Housing of a slow induction motor that hangs a spindle head on a slide. Datum: axis at the underside; x right, y back.
- Stator: steel, 150.1 across, shrunk in at heights 80 to 240; 9.5 N m; winding heads 130 across; 190 W, no fan.
- Lower shield: spigot 150, M6 on circle 164 at ±45, ±90, ±135 degrees. Upper: spigot 136, face at 305, M5 on 148; cap: spigot 160 at 390, M6 on 174; both ±45, ±135. Earth screw: M5 on 148 at 75 degrees, through the upper shield.
- Slide at y 102, 136 wide: M10 at x ±55, heights 45, 195, 345; 10 mm pins at (-55, 315), (55, 75).
- Guard at y 90: M6 at x -92 and -77, heights 20, 195, 375.
- Gearbox reaches x -89 to height 2, -91.5 to 40; servo -97 above. M6 screws lift out at (-99, ±56).
- G1/8 purge port, right.
- Rating plate 140 x 62, 0.5 thick, corners 4: sunk in the front, its centre at x 0, height 349.
Side force 500 N, 414 below. Dust, IP55. 150 yearly.

The heat and the constant section point to an extrusion in 6063-T6, sawn to 390 mm. Twenty vertical fins a side, 3 mm thick at 7.5 mm pitch, stand 11.5 mm out of the 168 mm body.

The bore steps from 150 to a 136 waist at height 240, which stops the stator and still passes its 130 mm winding heads. The upper shield centres in that waist, so seat and waist are bored in one chucking and both bearings line up. Above, the bore opens to 160 for the terminals.

The side wall is only 9 mm at the stator, so the lower screws sit towards front and back. Two M8 holes in the front, at 115 and 205, take screws that lock the core when the warm aluminium lets go.

At lower left the fins are cut back to x -90 up to height 46, and to -84 up to 10, for the gearbox. Two 16 mm scallops let its screws out. The rear pad is milled first and is the datum for boring.

The model, in build123d:

```python
"""Motor housing."""

import math
from build123d import *

DOWN = (Align.CENTER, Align.CENTER, Align.MAX)
CUT = Mode.SUBTRACT


def polar(radius, *angles):
    return [(radius * math.cos(math.radians(a)), radius * math.sin(math.radians(a))) for a in angles]


def ring_of(radius, count, first=0):
    return polar(radius, *[first + k * 360 / count for k in range(count)])


EDGE = 0.5
G18, G14 = 9.73, 13.16  # pipe threads G1/8 and G1/4
PITCH = {3: 0.5, 4: 0.7, 5: 0.8, 6: 1, 8: 1.25, 10: 1.5, 16: 1.5, 20: 1.5, G18: 0.907, G14: 1.337}
CORE = {3: 2.5, 4: 3.3, 5: 4.2, 6: 5, 8: 6.8, 10: 8.5, 16: 14.5, 20: 18.5, G18: 8.8, G14: 11.8}
MOTOR_H = 390
MOTOR_W, MOTOR_D, PLATE_T, PLATE_EDGE, BODY_W = 200, 180, 12, 1.5, 168
FINS, FIN_T, FIN_PITCH, FIN_TIP = 20, 3, 7.5, 95.5
FIN_RELIEFS = [(90, 46), (BODY_W / 2, 10)]  # room for the reducer: fins cut back to, height
LANE_D, LANE_H = 16, 66  # scallops in the fins, up which the inner adapter screws come out
STATOR_D = 150
STACK = 160
STACK_AT = 80
WAIST_D, CHAMBER_D, SHIELD_AT = 136, 160, 305
MOTOR_IN = [(STATOR_D, STACK_AT + STACK, 1.5), (WAIST_D, SHIELD_AT), (CHAMBER_D, MOTOR_H, 1.5)]
LOCK_SCREWS = [STACK_AT + STACK / 2 + z for z in (-45, 45)]
RATING, RATING_R, RATING_AT, RATING_T = (140, 62), 4, 349, 0.5
COLLAR_SCREWS, CAP_SCREWS, SHIELD_SCREWS = polar(82, 45, 90, 135, 225, 270, 315), ring_of(87, 4, 45), ring_of(74, 4, 45)
MOUNT_W, MOUNT_Y = 136, 102  # milled pad for the machine's slide, proud of cap, guard and screw heads
MOUNT_HOLES = [(x, z) for x in (-55, 55) for z in (45, 195, 345)]  # M10
MOUNT_PINS, MOUNT_PIN = [(-55, 315), (55, 75)], (10, 15)  # H7, for the slide's round and diamond pin, which square the head and bear its weight
GUARD_ROWS, GUARD_LEVELS = (-92, -77), (20, 195, 375)
GUARD_SCREWS = [(x, z) for x in GUARD_ROWS for z in GUARD_LEVELS]
PURGE_Y = 45
PURGE_Z = 258
SPOT_D = 22
DEEP = {3: 7, 4: 9, 5: 12, 6: 18, 8: 18, 10: 20, G18: 8.5, G14: 12.5}  # depth of blind threads
EARTH_AT = polar(74, 75)[0]
AIR_D = 5
ADAPTER_SCREWS = [(x, y) for x in (-99, -184) for y in (-56, 56)]


def contour(steps, z=0, way=1):
    """Radii and heights along a row of (diameter, upper end[, chamfer[, its length]]); way is -1 in a bore."""
    points, sizes = [], [None, *[s[0] for s in steps], None]
    for (d, top, *own), below, above in zip(steps, sizes, sizes[2:]):
        r, edge, lead = d / 2, (own or [EDGE])[0], (own or [EDGE])[-1]
        low, high = (d and (other is None or way * (d - other) >= 2 * edge) for other in (below, above))
        points += [(r - way * edge, z), (r, z + lead)] if low else [(r, z)]
        points += [(r, top - lead), (r - way * edge, top)] if high else [(r, top)]
        z = top
    return points


def above(points, z):
    return [Pos(x, y, z) for x, y in points]


def below(points, z):
    return [Pos(x, y, z) * Rot(180, 0, 0) for x, y in points]


def facing(point, way, x_way=None):
    return Plane(point, x_dir=x_way or (0, 0, 1), z_dir=way).location


def behind(points, y):
    return [facing((x, y, z), (0, 1, 0)) for x, z in points]


def holes(places, d, depth):
    with Locations(*places):
        Cylinder(d / 2, depth, align=DOWN, mode=CUT)


def tapped(places, size):
    holes(places, size, DEEP[size])
    holes(places, CORE[size], DEEP[size] + 3 * PITCH[size])


def motor_section(stock=0):
    with BuildSketch() as section:
        with GridLocations(0, MOTOR_D - PLATE_T, 1, 2):
            Rectangle(MOTOR_W, PLATE_T)
        chamfer(section.vertices(), PLATE_EDGE)
        Rectangle(BODY_W, MOTOR_D)
        Rectangle(MOUNT_W, MOUNT_Y + stock, align=(Align.CENTER, Align.MIN))
        with GridLocations(0, FIN_PITCH, 1, FINS):
            SlotOverall(2 * FIN_TIP, FIN_T)
    return section.sketch


def rating_recess():
    with BuildSketch(Plane.XZ.offset(MOTOR_D / 2 - 2 * RATING_T)) as floor, Locations((0, RATING_AT)):
        RectangleRounded(RATING[0] + 2, RATING[1] + 2, RATING_R + 1)
    return floor.sketch


with BuildPart() as housing:
    extrude(motor_section(), amount=MOTOR_H)
    with BuildSketch(Plane.XZ):
        Polygon((0, 0), *contour(MOTOR_IN, 0, -1), (0, MOTOR_H), align=None)
    revolve(axis=Axis.Z, mode=CUT)
    for x, height in FIN_RELIEFS:
        with Locations((-x, 0, 0)):
            Box(20, MOTOR_D - 2 * PLATE_T - 4, height, align=(Align.MAX, Align.CENTER, Align.MIN), mode=CUT)
    holes(below(ADAPTER_SCREWS[:2], 0), LANE_D, LANE_H)
    extrude(rating_recess(), amount=2 * RATING_T, mode=CUT)
    tapped(below(COLLAR_SCREWS, 0) + above(CAP_SCREWS, MOTOR_H), 6)
    tapped(above([*SHIELD_SCREWS, EARTH_AT], SHIELD_AT), 5)
    tapped(behind(MOUNT_HOLES, MOUNT_Y), 10)
    holes(behind(MOUNT_PINS, MOUNT_Y), *MOUNT_PIN)
    holes(behind(GUARD_SCREWS[:3], MOTOR_D / 2), 6, PLATE_T)
    tapped(behind(GUARD_SCREWS[3:], MOTOR_D / 2), 6)
    holes([facing((0, -MOTOR_D / 2, z), (0, -1, 0)) for z in LOCK_SCREWS], 8, 20)
    purge = facing((BODY_W / 2, PURGE_Y, PURGE_Z), (1, 0, 0))
    holes([purge * Pos(0, 0, 15)], SPOT_D, 15)
    tapped([purge], G18)
    holes([purge], AIR_D, 40)

result = housing.part
```
